A radio's circuit board, 40 × 154 mm, lies on an open metal case and needs a top cover that clamps it. The datum is the board's upper face at its centre, x forward and y along it. Four M3 screws pass down through the board at (±12, ±72) into the case. The board's parts are up to 7.4 mm high, within x ±14 and y ±30. Behind the case runs a strap whose flat top lies at z = 12.4, from x = −28 to −68. Its rounded edge leaves a groove against the case, and a handling line must not catch in it. The vehicle flies indoors and lands at up to 11 g. One is made a year.

The cover has to bridge the groove as well as close the case, so it gets a lip along its rear top edge. The lip reaches 24 mm back, to x = −44, well onto the strap's flat. Its underside is at 13 mm, 0.6 mm above the strap, so it doesn't lift the lid off the board. With 7 mm of lip the lid is 20 mm high.

For one piece with a solid lip I mill it from 6061-T6, which needs no mould. The pocket is 17 mm deep and leaves 9.6 mm over the board's parts and a 3 mm roof. The long walls are 3 mm. The ends are 11 mm thick, so the screws run through solid metal and clamp the board there. The pocket's 7 mm corners suit a stout cutter.

The model, in CadQuery:

```python
"""Radio lid."""

import cadquery as cq

M3 = (3, 0.5)
CLEAR = {M3: 3.4}
RADIO = (40, 154, 38)
RADIO_LID = 20
RADIO_WALL = 3
RADIO_ENDS = 11
LID_LIP = (24, 7)
RADIO_SCREWS = (12, 72)

body = cq.Workplane("XY").rect(*RADIO[:2]).extrude(RADIO_LID).edges("|Z").fillet(2)
lip = (
    cq.Workplane("XY", origin=(-LID_LIP[0] / 2, 0, RADIO_LID - LID_LIP[1]))
    .rect(RADIO[0] + LID_LIP[0], RADIO[1])
    .extrude(LID_LIP[1])
    .edges("|Z")
    .fillet(2)
)
room = (
    cq.Workplane("XY")
    .rect(RADIO[0] - 2 * RADIO_WALL, RADIO[1] - 2 * RADIO_ENDS)
    .extrude(RADIO_LID - RADIO_WALL)
    .edges("|Z")
    .fillet(7)
)

lid = (
    body.union(lip)
    .cut(room)
    .faces(">Z")
    .workplane(origin=(0, 0, RADIO_LID))
    .rect(2 * RADIO_SCREWS[0], 2 * RADIO_SCREWS[1], forConstruction=True)
    .vertices()
    .hole(CLEAR[M3])
)

result = lid
```
